A cattle stall's side fence has a rubber mat at its rear end, where cows rub past. We need the short horizontal member that holds the mat's rear edge between two uprights.

- Datum: axis of the rear upright, a 42.4 mm tube with a 10 mm hole in its wall facing this part.
- The next upright is a 33.7 mm tube, its axis at 220 mm.
- One M10 bolt at 40 mm runs square through the fence and holds the mat.
- The mat's back lies 16.85 mm from the fence's middle plane, flush with the second upright.
- Cows lean on the mat; slurry and wash water reach everything.
- 300 a year.

The mat should lie flat on both the tie and the upright, so the tie is 33.7 × 2.6 tube: its surface is also 16.85 mm from the fence's plane. S235 welds easily and takes hot-dip zinc, which protects the inside as well.

The tube is sawn from 12 to 208 mm and saddled at both ends, 42.5 mm in diameter at the rear and 34 mm at the front. At the front the two tubes are the same size, so a full saddle would run out into thin points. The saw cut takes these off; the joint then bears at top and bottom and stays open at the sides.

An 11 mm cross hole at 40 mm takes the mat's bolt. Two more, at 110 and 180 mm, complete the row and let air and zinc through.

CAD program (CadQuery, mm):

```python
"""End tie."""

import math
import cadquery as cq


def through(at, plane, d, span):
    """A hole of that length, centred on a point."""
    return cq.Workplane(plane, origin=at).circle(d / 2).extrude(span / 2, both=True)


def notch(at, plane, pipe_d):
    """The saddle in a tube's end that sits on this pipe."""
    return through(at, plane, math.ceil(2 * pipe_d) / 2, 100)


RAIL_D = 42.4
BAR_D, BAR_WALL = 33.7, 2.6
SADDLE = 12
CLEAR = {4: 4.5, 5: 5.5, 6: 6.6, 8: 9, 10: 11, 12: 13.5}
FENCE_REAR = -1245
BAR_PITCH = 205
REAR_BARS = [-BAR_PITCH * k for k in range(1, 6)]
TIE_HOLE_PITCH = 70
END_TIE = REAR_BARS[-1] - FENCE_REAR

tube = (
    cq.Workplane("ZX", origin=(0, SADDLE, 0))
    .circle(BAR_D / 2)
    .circle(BAR_D / 2 - BAR_WALL)
    .extrude(END_TIE - 2 * SADDLE)
)

bolt_row = (
    cq.Workplane("YZ", origin=(0, END_TIE / 2, 0))
    .pushPoints([(k * TIE_HOLE_PITCH, 0) for k in (-1, 0, 1)])
    .circle(CLEAR[10] / 2)
    .extrude(25, both=True)
)

result = (
    tube
    .cut(notch((0, 0, 0), "XY", RAIL_D))
    .cut(notch((0, END_TIE, 0), "XY", BAR_D))
    .cut(bolt_row)
)
```
